One half of a closed housing for a toy car's flywheel drive. Origin: the axle at the joint between the halves, in mm; x to the tail, y up, z outward.

Inside:
- Axle, 2.0, at (0, 0), turning.
- Flywheel shaft, 1.5, at (3.1, 11.6), turning. Its 19 wide discs lie at z 2.3 to 5.9.
- Gear shaft, 1.5, at (−8.5, 8.5), held still here, where it is knurled. Its gear is 20.1 across and ends at z 1.6.
- Both short shafts end at z 8.3.

Outside:
- The other half has 2.15 holes through ears 1.6 thick at (14.6, 0.4), (−6.3, 23.5) and (−14.1, −5.6). The joint is never reopened.
- The chassis carries the axle's housing at z 16, in a seat for 5.0. A post presses on it from above at z 19.5.
- The wheel's hub starts at z 23.9, and the tyre's middle is at z 31.5.
- Below the axle, chassis ribs stand at z 7.7.

The wheel carries up to 8 N. Keep hair out. 200,000 a year.

Three shafts must stay at fixed centres, and one moulding holds them there without any setting. ABS is stiff enough and can be staked. The piece is injection-moulded and drawn along the shafts, so all its bores come straight from core pins.

The wall is 1.3 mm and follows the three shafts at a radius that clears the 20.1 mm gear by 0.5 mm. The outside stays within the ribs at 7.7 mm.

A 5 mm tube carries the axle out toward the wheel. Its 2.2 mm bore bears as far as z 15, which leaves 16.5 mm of axle to the tyre's middle. With a bearing only in the case wall it would be about 24 mm.

The gear shaft is gripped in a 1.48 mm bore, and the flywheel shaft runs in 1.65 mm. Bosses inside keep the gear and flywheel from drifting sideways. Three studs pass through the other half's ears and are headed hot, so the case needs no screws.

The model, in CadQuery:

```python
"""Left case."""

import math
import cadquery as cq

DRAFT, RIB_DRAFT = 1, 0.6
FAR = 130  # beyond every piece
PIN_FREE = 2.2
SHAFT_TIGHT, SHAFT_FREE = 1.48, 1.65  # holes of the two short shafts
PEG_D = 2  # moulded pegs and studs
STAKE_D, STAKE_H = 3.5, 1  # the head that a hot punch forms on a stud
HUB_Y = 23.6
GEAR_SHAFT_L = 16.6
MODULE = 0.5
WHEEL_TEETH = 39
PINION_TEETH = 9
CENTRES = MODULE * (WHEEL_TEETH + PINION_TEETH) / 2
MIDDLE_ANGLE, FLYWHEEL_ANGLE = 135, 75  # the three shafts stand in an even triangle
CASE_R, CASE_WALL, CASE_Y, TUBE_D = 10.55, 1.3, 6.3, 5
TUBE_LAND, TUBE_MOUTH_D = 15, 2.35  # the tube bears the axle out to this z, and opens by its draft from there to the wheel
EAR_D, EAR_T, SHAFT_END = 4.2, 1.6, GEAR_SHAFT_L / 2 + 0.2
EAR_PLACES = (0.35, 0.5, 0.5)  # along the case's sides; the rear ear stands low, clear of a part of the chassis behind it
FLYWHEEL_Y = -5.9
MIDDLE_Y = -1.6


def polar(radius, angle, about=(0, 0)):
    return (about[0] + radius * math.cos(math.radians(angle)), about[1] + radius * math.sin(math.radians(angle)))


MIDDLE, FLYWHEEL = polar(CENTRES, MIDDLE_ANGLE), polar(CENTRES, FLYWHEEL_ANGLE)
SHAFTS = [(0, 0), FLYWHEEL, MIDDLE]
EAR_ANGLES = [FLYWHEEL_ANGLE - 90 + 120 * k for k in range(3)]
CASE_EARS = [
    polar(CASE_R + CASE_WALL + EAR_D / 2, angle, (p[0] + (q[0] - p[0]) * share, p[1] + (q[1] - p[1]) * share))
    for angle, share, p, q in zip(EAR_ANGLES, EAR_PLACES, SHAFTS, SHAFTS[1:] + SHAFTS[:1])
]


def box(x0, x1, y0, y1):
    return [(x0, y0), (x1, y0), (x1, y1), (x0, y1)]


def grown(outline, by):
    """The counterclockwise outline with every side moved outward."""
    points = [cq.Vector(p) for p in outline]
    ways = [(b - a).cross(cq.Vector(0, 0, 1)).normalized() for a, b in zip(points, points[1:] + points[:1])]
    return [p + (m + n) * (by / (1 + m.dot(n))) for p, m, n in zip(points, ways[-1:] + ways, ways)]


def pad(outline, z0, z1, r):
    """A prism along z that has the outline at z0 and narrows toward z1; r rounds its corners."""
    sections = []
    for z, by in ((z0, 0), (z1, -abs(z1 - z0) * math.tan(math.radians(DRAFT)))):
        points = grown(outline, by)
        section = cq.Sketch().polygon([*points, points[0]]).vertices().fillet(r)
        sections.append(section.moved(cq.Location(cq.Vector(0, 0, z))))
    return cq.Workplane("XY").placeSketch(*sections).loft(ruled=True)


def peg(at, d, z0, z1, draft=DRAFT):
    """A round boss or hole along z, d across at z0, that narrows toward z1."""
    height = abs(z1 - z0)
    end_r = d / 2 - height * math.tan(math.radians(draft))
    cone = cq.Solid.makeCone(d / 2, end_r, height, cq.Vector(*at, z0), cq.Vector(0, 0, z1 - z0))
    return cq.Workplane(obj=cone)


def case_outline(radius, z0, z1):
    return pad(grown(SHAFTS, radius), z0, z1, radius - 0.3)


top = CASE_Y + CASE_WALL
result = case_outline(CASE_R + CASE_WALL + 0.07, -4, top)
ear = pad(box(-EAR_D, EAR_D / 2 + 0.1, -EAR_D / 2 - 0.1, EAR_D / 2 + 0.1), -6, EAR_T, EAR_D / 2 - 0.1)
for at, angle in zip(CASE_EARS, EAR_ANGLES):
    result = result.union(ear.rotate((0, 0, 0), (0, 0, 1), angle).translate((*at, 0)))
for at in SHAFTS[1:]:
    result = result.union(peg(at, 4.2, top - 1, SHAFT_END + 1.1))
result = result.union(peg((0, 0), TUBE_D + 0.15, top - 1, HUB_Y, 0.5))
result = result.cut(peg((0, 0), TUBE_MOUTH_D, HUB_Y + 0.1, TUBE_LAND, 0.5))

# the room inside, open at z = 0
result = result.cut(case_outline(CASE_R + 0.07, -4, CASE_Y))
result = result.cut(cq.Workplane("XY").rect(2 * FAR, 2 * FAR).extrude(-FAR))

# bosses that keep the compound gear and the flywheel in their places
result = result.union(peg(MIDDLE, 3.6, CASE_Y + 1, 0.2 - MIDDLE_Y, RIB_DRAFT))
result = result.union(peg(FLYWHEEL, 4, CASE_Y + 1, 0.2 - FLYWHEEL_Y))

# shaft holes
result = result.cut(cq.Workplane("XY").moveTo(*MIDDLE).circle(SHAFT_TIGHT / 2).extrude(SHAFT_END))
result = result.cut(cq.Workplane("XY").moveTo(*FLYWHEEL).circle(SHAFT_FREE / 2).extrude(SHAFT_END))
result = result.cut(cq.Workplane("XY").circle(PIN_FREE / 2).extrude(TUBE_LAND))

# the studs and their formed heads
for at in CASE_EARS:
    result = result.union(peg(at, PEG_D + 0.06, 1, -EAR_T, RIB_DRAFT))
heads = cq.Workplane("XY").workplane(offset=-EAR_T).pushPoints(CASE_EARS).circle(STAKE_D / 2).extrude(-STAKE_H)
result = result.union(heads)
```
